- Carries one track unit of a robot chassis: gearmotor inside, wheels and track outside. 2,000 a year of this hand.
- Datum: x from the chassis middle, z from the floor, y inward from the face that the motor sits on.
- Deck: underside at z = 122, M4 screws at x = 70 and 100, y = 11; a 3.8 mm setting pin at x = 140, y = 11.
- Motor: shaft at (139, 97.5) in a 12 mm boss; gearbox centre 7 mm lower, with six M3 threads, 4 mm deep, on a 31 mm circle, two of them level with that centre.
- Road wheel axles at (95, 23.5), (186, 23.5) and (277, 23.5); idler axles at (45, 59) and (307, 59), each adjustable by 1.3 mm either way along x. All are held by M4 screws.
- Track: middle at y = -28, inner edge at y = -8; the loop spans x = 21 to 331.
- Loads: 37 N on one road wheel; track pull 22 N, or 74 N when jammed.
- Keep 12 mm off the floor.

Motor, axles and deck all meet here, so I make it one sheet: an upright web with its top edge bent inward as a flange under the deck. That needs no brackets or welds. 5052-H32 takes the bend at an inside radius of 2.5 mm, equal to its thickness, where a harder alloy could crack.

The track pulls 28 mm outside the motor face, so a jam bends the web. At 2.5 mm thick I estimate 156 MPa at 74 N, which is close enough to yield to need a test. This thickness also lets an M3 x 5 screw enter the gearbox by 2.5 mm, well short of the thread's end.

Road axles get round 4.3 mm holes. The idlers get slots 7 mm long, which give 1.35 mm either way. The boss hole is 12.5 mm. Windows lighten the web, and its lowest edge stays 16 mm off the floor. The blank is laser-cut, but one 3 mm hole beside the bend is drilled after bending, so that it stays round.

CAD program (build123d, mm):

```python
"""Side plate right. The web's inner face is y = 0, the nose points to +x, and the flange to +y."""

from build123d import *

SHEET = 2.5
M3_CLEAR = 3.4
M4_CLOSE = 4.3
PLATE_TOP = 122
DECK_HOLE = 4                               # the setting hole, alike in the deck and the flange
BOLT_X, BOLT_Y = (70, 100), 91              # two M4 screws a unit
END_X = 140
ROAD_X, ROAD_PITCH, ROAD_Z, IDLER_Z = 95, 91, 23.5, 59
ROADS = [(ROAD_X + k * ROAD_PITCH, ROAD_Z) for k in range(3)]
TAIL, NOSE, SPROCKET = (45, IDLER_Z), (307, IDLER_Z), (139, 97.5)
IDLERS = [TAIL, NOSE]
MOTOR_PCD = 31
MOTOR_OFFSET = 7
BOSS_D = 12
MOTOR = (SPROCKET[0], SPROCKET[1] - MOTOR_OFFSET)
WEB_Y, BEND_R = 102, SHEET                  # inner face of the web, from the chassis' middle like BOLT_Y and FLANGE_HOLE_Y; inside radius of the bend
WEB_TOP = PLATE_TOP - SHEET - BEND_R        # where the bend begins
FLANGE_X, FLANGE_W = (57, 209), 23
FLANGE_BOLTS = [BOLT_X, (167, 197)]         # the second pair is spare
FLANGE_HOLE, FLANGE_HOLE_IN, FLANGE_HOLE_Y = 3.2, 7, 86
SETTING_HOLE_X = END_X                      # under the deck's corner hole: a 3.8 mm pin through both clocks the unit while it is screwed on
LOBE_Z, SCALLOP_Z, SCALLOP_IN, SHOULDER_Z = 15, 30, 23, 96
WEB_OUTLINE = [                             # corners (x, z, radius), from the flange's nose end round to its tail end
    (FLANGE_X[1], WEB_TOP, 0), (199, 113, 2), (224, SHOULDER_Z, 3), (279, SHOULDER_Z, 2), (301, 72, 2), (312, 72, 9), (319, IDLER_Z, 9),
    (ROADS[2][0] + 2, LOBE_Z, 7), (ROADS[2][0] - SCALLOP_IN, SCALLOP_Z, 30), (ROADS[1][0] + SCALLOP_IN, SCALLOP_Z, 30),
    (ROADS[1][0], LOBE_Z, 10), (ROADS[1][0] - SCALLOP_IN, SCALLOP_Z, 30), (ROADS[0][0] + SCALLOP_IN, SCALLOP_Z, 30),
    (ROADS[0][0], LOBE_Z, 10), (30, 46, 20), (30, 79, 20), (70, 81, 30),
    (96, 88, 4), (99, 95, 4), (78, 109, 12), (FLANGE_X[0], 110, 5), (FLANGE_X[0], WEB_TOP, 0)]
WINDOW_X, WINDOW_Z, WINDOW_LEAN, WINDOW_R = [(115, 154), (171, 232)], (55, 71), 6, 4
TOP_WINDOW = [(153, 112, 1.5), (188, 112, 3), (205, 97, 1.5), (180, 99, 10)]
UPRIGHT_SLOT_AT, UPRIGHT_SLOT = (167, 81), (25, 6)
OVAL_FROM_AXLE, OVAL = (2, 14.5), (11, 8)
WEB_HOLE = 3
WEB_HOLES = [(226, 87), (257, 88), (286, 79), (294, 71), (254, 46), (273, 48), (162, 43), (59, 46), (68, 43)]
TAIL_HOLE_AT, TAIL_HOLE = (67, 60), 8
EAR_HOLE_AT = (62, 114.5)                   # next to the bend: drilled after bending
BOSS_HOLE = BOSS_D + 0.5
IDLER_SLOT = 7                              # under the washers; the two slots set the track's length by 9, about one link


def rounded(corners):
    """A face through corners (x, y, radius)."""
    with BuildSketch(mode=Mode.PRIVATE) as sketch:
        with BuildLine():
            Polyline(*[c[:2] for c in corners], close=True)
        make_face()
        for x, y, r in corners:
            if r:
                fillet(sketch.vertices().sort_by_distance((x, y, 0))[0], r)
    return sketch.sketch


def web_sketch():
    """The upright part of a side plate, in (x, z)."""
    low, high = WINDOW_Z
    with BuildSketch(mode=Mode.PRIVATE) as sketch:
        add(rounded(WEB_OUTLINE[::-1]))
        for a, b in WINDOW_X:
            corners = [(a, low), (b, low), (b + WINDOW_LEAN, high), (a + WINDOW_LEAN, high)]
            add(rounded([(*c, WINDOW_R) for c in corners]), mode=Mode.SUBTRACT)
        add(rounded(TOP_WINDOW[::-1]), mode=Mode.SUBTRACT)
        with Locations(UPRIGHT_SLOT_AT):
            SlotOverall(*UPRIGHT_SLOT, rotation=90, mode=Mode.SUBTRACT)
        with Locations(*[(x + OVAL_FROM_AXLE[0], z + OVAL_FROM_AXLE[1]) for x, z in ROADS]):
            SlotOverall(*OVAL, mode=Mode.SUBTRACT)
        with Locations(*ROADS):
            Circle(M4_CLOSE / 2, mode=Mode.SUBTRACT)
        with Locations(*IDLERS):
            SlotOverall(IDLER_SLOT, M4_CLOSE, mode=Mode.SUBTRACT)
        with Locations(*WEB_HOLES):
            Circle(WEB_HOLE / 2, mode=Mode.SUBTRACT)
        with Locations(TAIL_HOLE_AT):
            Circle(TAIL_HOLE / 2, mode=Mode.SUBTRACT)
        with Locations(SPROCKET):
            Circle(BOSS_HOLE / 2, mode=Mode.SUBTRACT)
        with Locations(MOTOR), PolarLocations(MOTOR_PCD / 2, 6):
            Circle(M3_CLEAR / 2, mode=Mode.SUBTRACT)
    return sketch.sketch


def flange_holes():
    """(x, distance in from the web's inner face, diameter)"""
    bolts = [(x, WEB_Y - BOLT_Y, M4_CLOSE) for pair in FLANGE_BOLTS for x in pair]
    spare = [(x, WEB_Y - FLANGE_HOLE_Y, FLANGE_HOLE) for a, b in FLANGE_BOLTS for x in (a + FLANGE_HOLE_IN, b - FLANGE_HOLE_IN)]
    return [*bolts, *spare, (SETTING_HOLE_X, WEB_Y - BOLT_Y, DECK_HOLE)]


with BuildPart() as plate:
    extrude(Plane.XZ * web_sketch(), SHEET, dir=(0, -1, 0))
    with BuildSketch(Plane.YZ.offset(FLANGE_X[0])):
        with Locations((BEND_R, WEB_TOP)):
            Circle(BEND_R + SHEET)
            Circle(BEND_R, mode=Mode.SUBTRACT)
            Rectangle(BEND_R + SHEET, BEND_R + SHEET, align=(Align.MAX, Align.MIN), mode=Mode.INTERSECT)
        with Locations((BEND_R, PLATE_TOP)):
            Rectangle(FLANGE_W - BEND_R - SHEET, SHEET, align=(Align.MIN, Align.MAX))
    extrude(amount=FLANGE_X[1] - FLANGE_X[0])
    for x, y, d in flange_holes():
        with Locations((x, y, PLATE_TOP)):
            Hole(d / 2, SHEET)
    with Locations(Plane.XZ), Locations(EAR_HOLE_AT):
        Hole(WEB_HOLE / 2, SHEET)

result = plate.part
```
